Design the pivot for the outer joint of the ring and little fingers on a prosthetic hand. These two fingers only follow the others through a spring, so loads are light: allow 50 N across the pivot.

From the joint's middle plane, y = 0, two printed nylon ears run from 3.9 to 6.9 mm on each side. The ear at +y has a 3.2 mm hole, countersunk at 90° to 4.6 mm at its outer face. The ear at −y holds a brass M2.5 insert, 3 mm long and flush with both faces. The nylon fingertip between the ears has a 3.2 mm hole and must turn freely.

The pivot may not stand out of either side, goes in from +y with a hexagon key, and must not squeeze the ears together. The hand is worn daily under a glove, so sweat reaches it. 200 a year: one for each of the two fingers.

At 50 N a 3 mm pin is lightly loaded: 50 / 6.9 mm² is 7 MPa in shear. Bending counts for more. The ears' middles are 10.8 mm apart, so the moment is at most 50 × 10.8 / 4 = 135 N mm, which is 53 MPa in the shank. The relief behind the thread, 1.9 mm thick, sees 25 × 1.5 = 38 N mm, or about 55 MPa. Soft 303 yields at about 190 MPa. So stainless steel 303 does, turned and left soft; it machines freely and resists sweat.

The pin is 13.8 mm long, flush with both ears. Its 2.96 mm shank ends in a small bevelled shoulder at y = −3.9, which seats on the mouth of the brass insert. The screw tightens against metal there, which leaves the ears free as long as the head keeps clear of its countersink. Beyond the shoulder comes a 0.9 mm relief and then 2.1 mm of M2.5 thread, all within the insert.

The countersunk head is 3.6 mm across with a 0.2 mm rim, and lies flush in its ear. 0.2 mm under the face the countersink is 4.2 mm wide, so a 4.2 mm head would touch just as the shoulder seats, and squeeze an ear printed 0.2 mm off; 3.6 mm leaves a gap of 0.3 mm. A 1.5 mm hexagon socket is broached 1.4 mm deep into a pilot hole, which goes 0.3 mm deeper to take the chips.

CAD program (build123d, mm):

```python
"""Follower pin. It stands along z: z = 0 is the threaded end, at y = -6.9 in the joint, and +z points to +y, where the head is."""

import math
from collections import namedtuple
from build123d import *

Z = Vector(0, 0, 1)
Bore = namedtuple("Bore", "at along d depth kind sink pitch", defaults=("drill", 0, 0))
Round = namedtuple("Round", "steps grooves bores thread edge", defaults=((), (), None, 0.3))
Sheave = namedtuple("Sheave", "z width root")  # a groove with a round bottom
COARSE = {1.6: 0.35, 2: 0.4, 2.5: 0.45, 3: 0.5, 4: 0.7}
RUN_OUT = 0.8
LEAD_ANGLE = 30
KEY_AF, KEY_DEPTH, CHIP_ROOM = 1.5, 1.4, 0.3  # hexagon sockets of the pivots
OUTER_PIN_L = 13.8


def pivot_pin(d, length, m, pitch, thread, relief, head, edge):
    """A pivot: threaded end, plain shank, countersunk head, and the pilot hole of its socket."""
    cone = (head - d) / 2
    return Round([(m, thread), (d, length - thread - cone - 0.2), (d, head, cone), (head, 0.2)], [(thread - relief, relief, round(m - 1.3 * pitch, 2))],
                 [Bore(Z * length, -Z, KEY_AF, KEY_DEPTH + CHIP_ROOM)], (m, pitch, 0, thread - relief), edge)


FOLLOWER_PIN = pivot_pin(2.96, OUTER_PIN_L, 2.5, COARSE[2.5], 3, 0.9, 3.6, 0.25)  # the head keeps 0.3 mm clear of its countersink
PLUG_L = {2.5: 2.5, 3: 3, 4: 4}
PLUG_SUNK = {2.5: 0, 3: 1, 4: 0}


def outline(points):
    """A face through the points, whichever way round they run."""
    face = Face(Wire.make_polygon([Vector(*p) for p in points]))
    return face if face.normal_at().Z > 0 else -face


def cuts(hole):
    """The tools that make a hole, in turn: (tool, diameter, depth at full diameter)."""
    pitch = hole.pitch or COARSE.get(hole.d)
    pilot = round(round(hole.d, 1) - (0.15 if hole.d < 13 else 0.25), 2)
    if hole.kind == "plug":
        return [("drill", round(hole.d - pitch, 2), hole.depth), ("tap", hole.d, PLUG_SUNK[hole.d] + PLUG_L[hole.d] + 5 * pitch)]
    if hole.kind == "tap":
        return [("drill", round(hole.d - pitch, 2), hole.depth + (RUN_OUT if hole.pitch else 1.6 * pitch)), ("tap", hole.d, hole.depth)]
    if hole.kind in ("ream", "bore"):
        return [("drill" if hole.kind == "ream" else "flat", pilot, hole.depth + 0.5), ("ream", hole.d, hole.depth)]
    if hole.kind == "seat":
        return [("flat", round(hole.d, 1) - 0.5, hole.depth + 0.5), ("ream", hole.d, hole.depth)]
    return [(hole.kind, hole.d, hole.depth)]


def recess_edge(hole):
    """(radius, depth) along an undercut: 45 degrees where an O-ring leaves the bore, and a lead-in where it enters it again."""
    rise = (hole.d - hole.sink) / 2
    return [(hole.sink / 2, -rise), (hole.d / 2, 0), (hole.d / 2, hole.depth), (hole.sink / 2, hole.depth + rise / math.tan(math.radians(LEAD_ANGLE)))]


def drill(holes):
    """Takes the holes out of the piece that is being built."""
    for hole in holes:
        edge = [(0, 0)]
        for tool, d, depth in reversed(cuts(hole)):
            edge += [(d / 2, edge[-1][1]), (d / 2, depth)]
        edge.append((0, depth + (0.3 * d if tool == "drill" else 0)))
        if hole.kind == "recess":
            edge = recess_edge(hole)
            edge += [(0, edge[-1][1]), (0, edge[0][1])]
        elif hole.kind == "lead":
            edge[1] = (hole.sink / 2, 0)
        elif hole.sink:
            edge[1:2] = [(hole.sink / 2, 0), (hole.d / 2, (hole.sink - hole.d) / 2)]
        room = Solid.revolve(Plane.XZ * outline(edge), 360, Axis.Z)
        add(Plane(origin=hole.at, z_dir=hole.along) * room, mode=Mode.SUBTRACT)


def contour(piece):
    """(radius, z) along the outside of a turned piece, with its edges chamfered and without its grooves."""
    points, z = [(0, 0)], 0
    for step in piece.steps:
        points += [p for p in ((step[0] / 2, z), (step[-2] / 2, z + step[-1])) if p != points[-1]]
        z += step[-1]
    points.append((0, z))
    out = []
    for (r0, z0), (r, z), (r1, z1) in zip(points, points[1:], points[2:]):
        rising, falling = z0 == z and r0 < r == r1, z1 == z and r1 < r == r0
        shoulder = r - (r0 if rising else r1)
        c = 0 if z1 - z0 <= 2 * piece.edge else shoulder if shoulder < piece.edge + 0.25 else piece.edge
        out += [(r - c, z), (r, z + c)] if rising and c else [(r, z - c), (r - c, z)] if falling and c else [(r, z)]
    return [p for k, p in enumerate(out) if k == 0 or math.dist(p, out[k - 1]) > 1e-6]


def half_section(piece):
    edge = contour(piece)
    with BuildSketch(Plane.XZ) as half:
        add(outline([(0, 0), *edge, (0, edge[-1][1])]))
        for groove in piece.grooves:
            z, width, root = groove
            with Locations((root / 2, z)):
                (SlotOverall if isinstance(groove, Sheave) else Rectangle)(max(r for r, _ in edge), width, align=Align.MIN, mode=Mode.SUBTRACT)
    return half.sketch


def turned(piece, holes=()):
    with BuildPart() as part:
        revolve(half_section(piece), Axis.Z)
        drill([*piece.bores, *holes])
    return part.part


piece = FOLLOWER_PIN

pilot = piece.bores[0]
with BuildPart() as part:
    add(turned(piece))
    with BuildSketch(Plane.XY.offset(contour(piece)[-1][1])):
        RegularPolygon(pilot.d / 2 + 0.02, 6, major_radius=False)
    extrude(amount=CHIP_ROOM - pilot.depth, mode=Mode.SUBTRACT)

result = part.part
```
